A small ABS box holds a spring-loaded jaw that slides sideways. The lid keeps the jaw in while a thumb works it from outside. Datum: middle of the box's lower edge; x along it, y up, z to the front.

- The box's recess is 1.3 deep with its floor at z 7.7. It spans x ±26.85, y 1.15 to 10.65, with ledges about 0.4 wide along the long sides.
- Above it the recess continues to the top edge, y 14, between x −23.2 and −3.9. There is no ledge there, because the jaw's post moves behind.
- The thumb piece is one with the jaw. Its neck is 2.6 high at y 6, from x −9.9 to −4 when shut, and moves 15.5 toward −x. Outside the lid it widens to 7.6.
- The spring in the box pushes with 2 to 7 N. The lid is never opened again.
- Needed: 200,000 a year.

Since the box is never reopened, the lid is welded, and it is ABS to match. Three ridges 0.25 mm high melt into the ledges. One runs along the whole lower edge. The upper edge has one on either side of the moving post's gap, where there is a ledge to weld to.

The ridge to the left of the gap is only 2.2 mm long, at y 10.3 from x −26.3 to −24.1, but it holds the end of the strip above the slot. Without it, that strip is a tongue 22.9 mm long and 1.3 mm thick, whose tip gives about 1.5 mm under 1 N, so that a fingernail can lift it off the jaw. Held at both ends, it gives less than 0.1 mm in the middle.

The plate is 1.3 mm thick and ends flush with the box. It leaves 0.15 mm to the recess all round, and an upright flap covers the post's gap.

The thumb piece is wider than its neck and belongs to the jaw, so it cannot pass through a closed slot. The slot is therefore open at the lid's left end, and the lid is slid over the neck before both go into the box. It is 3 mm high, which leaves 0.2 mm above and below the neck, and 22.9 mm long for the full travel. A two-plate mould, gated at the closed end, forms all of it.

CAD program (OpenSCAD, mm):

```openscad
// T hanger lid.

$fn = 96;

eps = 0.01;

PLAY = 0.2;  // a side, between mouldings that slide or pass
WELD_H = 0.25;
WELD_TIP = 0.2;
T_L = 56;
T_H = 14;
T_LID_H = 10.5;
T_D = 9;
T_WALL = 1.7;
T_LID_T = 1.3;
T_LEDGE = 0.4;
T_POST_W = 3.6;
T_POST_X = 9.6;
T_GAP_X = 5.6;
T_SLOT_Y = 6;
T_SLOT_H = 3;
T_TRAVEL = 15.5;
T_JAW_X = T_GAP_X - T_POST_X - T_POST_W;  // outer face of the sliding post

// The section of a weld's ridge: its root lies on y = 0, and it points down.
module weld_ridge(width) {
    polygon([
        [-width / 2, 0], [-WELD_TIP / 2, -WELD_H], [WELD_TIP / 2, -WELD_H], [width / 2, 0],
        [width / 2, eps], [-width / 2, eps]  // sinks the root into the lid
    ]);
}

module t_lid_outline() {
    gap_from = T_JAW_X - T_TRAVEL;
    gap_to = T_JAW_X + T_POST_W;
    inset = T_WALL - T_LEDGE;
    gap_w = gap_to - gap_from - 0.1;

    translate([-T_L / 2 + inset, inset])
        square([T_L - 2 * inset, T_LID_H - inset]);
    translate([(gap_from + gap_to - gap_w) / 2, T_LID_H - eps])
        square([gap_w, T_H - T_LID_H + eps]);
}

end = T_L / 2 - T_WALL;

union() {
    translate([0, 0, T_D - T_LID_T])
        linear_extrude(T_LID_T)
            difference() {
                t_lid_outline();
                translate([T_JAW_X + T_POST_W + PLAY - T_L, T_SLOT_Y - T_SLOT_H / 2])
                    square([T_L, T_SLOT_H]);
            }

    // [y, start, stop]
    for (r = [
        [T_WALL - T_LEDGE / 2, -end, end],
        [T_LID_H - T_LEDGE / 2, T_JAW_X + T_POST_W + 1, end],
        [T_LID_H - T_LEDGE / 2, -end, T_JAW_X - T_TRAVEL - 1]  // holds the end of the strip above the slot
    ])
        translate([r[1], r[0], T_D - T_LID_T])
            rotate([90, 0, 90])
                linear_extrude(r[2] - r[1])
                    weld_ridge(T_LEDGE - 0.05);
}
```
